Design the lift-off cover over the battery and electronics of a small flying wing, opened by hand before every flight. With x from the centre line, y from the nose and z from the chord plane, in mm, its opening runs from y 31 to 305 and is 138 wide at most. It sits on a ledge at z 10, which slopes down to z 3 between y 258 and 298. Magnets of 8 × 2 mm in that ledge, at x ±42, y 65 and x ±48.5, y 240, are there to hold it. Under it lie a pack up to z 17 and a fuse up to z 30 at y 200, and the electronics near the front need cooling air. At 90 km/h suction may reach 12 N. Yearly need: 5,000.

A cover this large should weigh little and survive being dropped, so it is steam-moulded bead foam. Its arched crown rises to z 45. The room inside follows the arch and leaves roughly 5.5 to 9 mm of foam along the crown, while clearing the fuse.

Four seats in the underside take magnets, face to face with those in the ledge. Each pair has to hold 12 / 4 = 3 N; that pull is to be tested. The edge stands back about 0.6 mm from the opening at the ledge, and more above it, so the hatch drops in without rubbing.

Two triangular ramps at the front lead air into slots of about 17 × 5 mm. It leaves through a rear window of roughly 550 mm², three times the inlets' area, so the outlet doesn't choke the flow. A boss keeps 5 mm of foam under the outlet's ramp, and another does the same under a slot for a finger grip at the tail.

The model, in CadQuery:

```python
"""Hatch."""

import math
import cadquery as cq

DRAFT = 2
GLUE = 0.1
ARCH = [(1, 0), (0.92, 0.33), (0.75, 0.64), (0.42, 0.9)]
HUMP = [(26, 35.5, 25.5), (44, 49, 32.5), (66, 63, 38), (95, 75.5, 42.5), (130, 79.5, 45), (165, 78, 45), (200, 72.5, 43), (235, 64, 39.5), (270, 54.5, 35), (305, 45.5, 29.5), (330, 42, 26), (353, 39, 23)]
HATCH_ROOM = [(47, 25, 24), (70, 35, 30), (95, 58, 35), (130, 66, 38), (165, 65, 38.5), (200, 59, 37.5), (235, 47, 34), (270, 42, 29.5), (290, 38.5, 26.5), (309, 35, 23.5)]
HATCH_END = 305
SEAM = [(0, 31), (16, 32), (30, 37), (42, 46), (54, 61), (63, 77), (68, 96), (69, 126), (66, 173), (59, 220), (51, 267), (44, HATCH_END)]
LEDGE_Z, RAMP_Y, RAMP_Z = 10, (258, 298), 3
HATCH_PLAY = 0.3
INLET_TIP, INLET_END, INLET_X, INLET_SLOT = (30, 35), 85, (20, 39.5), 6
INLET_FLOOR = (19, 33, 27)  # heights at the tip and at the inner and outer corner
OUTLET_Y, OUTLET_WIDTH, OUTLET_FLOOR, OUTLET_CORNERS = (220, 245, 267), (25, 22, 17), (33, 35), (2, 9)
GRIP_Y = 298
GRIP_LENGTH = 11
GRIP_THICK = 3.2
GRIP_Z = 26
HATCH_WALL = 5  # under the outlet's ramp and the grip's seat
MAGNET_D, MAGNET_H = 8, 2
MAGNETS = [(42, 65), (-42, 65), (48.5, 240), (-48.5, 240)]
BAY_FLOOR = -12
CHANNEL_WIDTH, CHANNEL_Y = 35, (38, 194)
BATTERY = (34, 105, 25)
PLATE_THICK = 2
PAD = (30, 60, 2)  # hook and loop under the pack
BATTERY_Z = BAY_FLOOR + PLATE_THICK + PAD[2]


def slope(degrees):
    return math.tan(math.radians(degrees))


def both(*shapes):
    return [*shapes, *(s.mirror("YZ") for s in shapes)]


def rounded(points, radius=0):
    """A flat outline through points, with round corners."""
    outline = cq.Wire.makePolygon([cq.Vector(x, y, 0) for x, y in points], close=True)
    return outline.fillet2D(radius, outline.Vertices()) if radius else outline


def oblong(at, size, radius=0):
    return rounded([(at[0] + a * size[0] / 2, at[1] + b * size[1] / 2) for a, b in ((-1, -1), (1, -1), (1, 1), (-1, 1))], radius)


def disc(at, d):
    return cq.Wire.makeCircle(d / 2, cq.Vector(*at, 0), cq.Vector(0, 0, 1))


def drafted(outline, floor, mouth, draft=DRAFT):
    """A pocket or boss that has this outline at floor and widens toward mouth."""
    wide = outline.offset2D(abs(mouth - floor) * slope(draft), "intersection")[0]
    return cq.Solid.makeLoft([outline.moved(cq.Location((0, 0, floor))), wide.moved(cq.Location((0, 0, mouth)))], True)


def between(*outlines):
    """A straight-sided body through outlines that are lists of points."""
    return cq.Solid.makeLoft([cq.Wire.makePolygon([cq.Vector(*p) for p in points], close=True) for points in outlines], True)


def spline_and_chord(points, parameters):
    points = [cq.Vector(*p) for p in points]
    return cq.Wire.assembleEdges([cq.Edge.makeSpline(points, parameters=parameters), cq.Edge.makeLine(points[-1], points[0])])


def arched(rows):
    """A body on the chord plane through arches; both ends lean in, for draft."""
    leans = [slope(DRAFT), *[0] * (len(rows) - 2), -slope(DRAFT)]
    shape = [*ARCH, (0, 1), *((-a, b) for a, b in ARCH[::-1])]
    arches = []
    for (y, half, crown), lean in zip(rows, leans):
        points = [(half * a, y + lean * crown * b, crown * b) for a, b in shape]
        arches.append(spline_and_chord(points, list(range(len(points)))))
    return cq.Solid.makeLoft(arches)


def seam_outline(grow, z):
    half = [(x + grow * min(x / 40, 1), y - grow * max(1 - x / 60, 0) * (y < 100) + grow * (y == HATCH_END)) for x, y in SEAM]
    points = [*((-x, y, z) for x, y in half[:0:-1]), *((x, y, z) for x, y in half)]
    steps = [math.dist(a, b) for a, b in zip(SEAM, SEAM[1:])]
    run = [sum(steps[:k]) for k in range(len(SEAM))]
    return spline_and_chord(points, [*(-s for s in run[:0:-1]), *run])


def under_ledge():
    """All that lies below the ledge on which the hatch sits."""
    return (
        cq.Workplane("YZ")
        .polyline([(-60, -60), (420, -60), (420, RAMP_Z), (RAMP_Y[1], RAMP_Z), (RAMP_Y[0], LEDGE_Z), (-60, LEDGE_Z)])
        .close()
        .extrude(150, both=True)
    )


def hatch_prism(foot, head):
    """The hatch's outline from the ledge upward, larger by foot at the chord plane and by head at the top."""
    prism = cq.Solid.makeLoft([seam_outline(foot, 1), seam_outline(head, 50)], True)
    return cq.Workplane(obj=prism).cut(under_ledge())


def hatch_skin():
    return cq.Workplane(obj=arched(HUMP)).intersect(hatch_prism(-HATCH_PLAY, -HATCH_PLAY - 0.9))


def hatch_top_pockets():
    """Two ramped air inlets, the ramped outlet and the seat of the grip, which is open to the rear."""
    (tip_x, tip_y), (inner, outer), rise = INLET_TIP, INLET_X, 22
    flare = rise * slope(DRAFT)
    tip_z, inner_z, outer_z = INLET_FLOOR
    inlet = between([(tip_x, tip_y, tip_z), (outer, INLET_END - 1, outer_z), (inner, INLET_END - 1, inner_z)],
                    [(tip_x, tip_y - 5 * flare, tip_z + rise), (outer + flare, INLET_END - 1, outer_z + rise), (inner - flare, INLET_END - 1, inner_z + rise)])
    slot = drafted(oblong(((inner + outer) / 2, INLET_END - INLET_SLOT / 2), (outer - inner - 2, INLET_SLOT - 1), 1), LEDGE_Z + 1, 50, 1)
    (front, back, end), (wide, middle, narrow), (low, high) = OUTLET_Y, OUTLET_WIDTH, OUTLET_FLOOR
    window = rounded([(wide / 2, front), (middle / 2, back), (-middle / 2, back), (-wide / 2, front)])
    for end_of_window, radius in zip((front, back), OUTLET_CORNERS):
        window = window.fillet2D(radius, [v for v in window.Vertices() if abs(v.Y - end_of_window) < 1e-4])
    outlet = drafted(window, LEDGE_Z + 12, 50, 1)
    ramp = between(*([(side * (half + grow), y, z + lift) for side, half, y, z in ((1, middle / 2 - 1, back - 9, low), (1, narrow / 2, end, high), (-1, narrow / 2, end, high), (-1, middle / 2 - 1, back - 9, low))]
                     for grow, lift in ((0, 0), (flare, rise))))
    seat = cq.Workplane().center(0, GRIP_Y + HATCH_WALL / 2).slot2D(GRIP_LENGTH + HATCH_WALL + GLUE, GRIP_THICK + GLUE, 90)
    grip = drafted(seat.val(), GRIP_Z, 40, 1)
    return [*both(inlet, slot), outlet, ramp, grip]


def hatch_bottom_pockets():
    """The room, with bosses under the outlet's ramp and the grip; the niche for the pack's front end; the magnets' seats."""
    _, back, end = OUTLET_Y
    under_ramp = drafted(oblong((0, (back + end) / 2 - 4), (OUTLET_WIDTH[1] + 2 * HATCH_WALL, end - back + 16), 3), OUTLET_FLOOR[0] - HATCH_WALL, 45)
    under_grip = drafted(oblong((0, GRIP_Y + 5), (GRIP_THICK + 2 * HATCH_WALL, GRIP_LENGTH + 2 * HATCH_WALL + 10), 3), GRIP_Z - HATCH_WALL, 45)
    room = cq.Workplane(obj=arched(HATCH_ROOM)).cut(under_ramp).cut(under_grip)
    niche = drafted(oblong((0, CHANNEL_Y[0] + 16), (CHANNEL_WIDTH + 1, 32), 2), BATTERY_Z + BATTERY[2] + 1.5, LEDGE_Z - 1)
    return [room, niche, *(drafted(disc(at, MAGNET_D + GLUE), LEDGE_Z + MAGNET_H, LEDGE_Z - 1, 1) for at in MAGNETS)]


def make_hatch():
    part = hatch_skin()
    for pocket in (*hatch_bottom_pockets(), *hatch_top_pockets()):
        part = part.cut(pocket)
    return part


result = make_hatch()
```
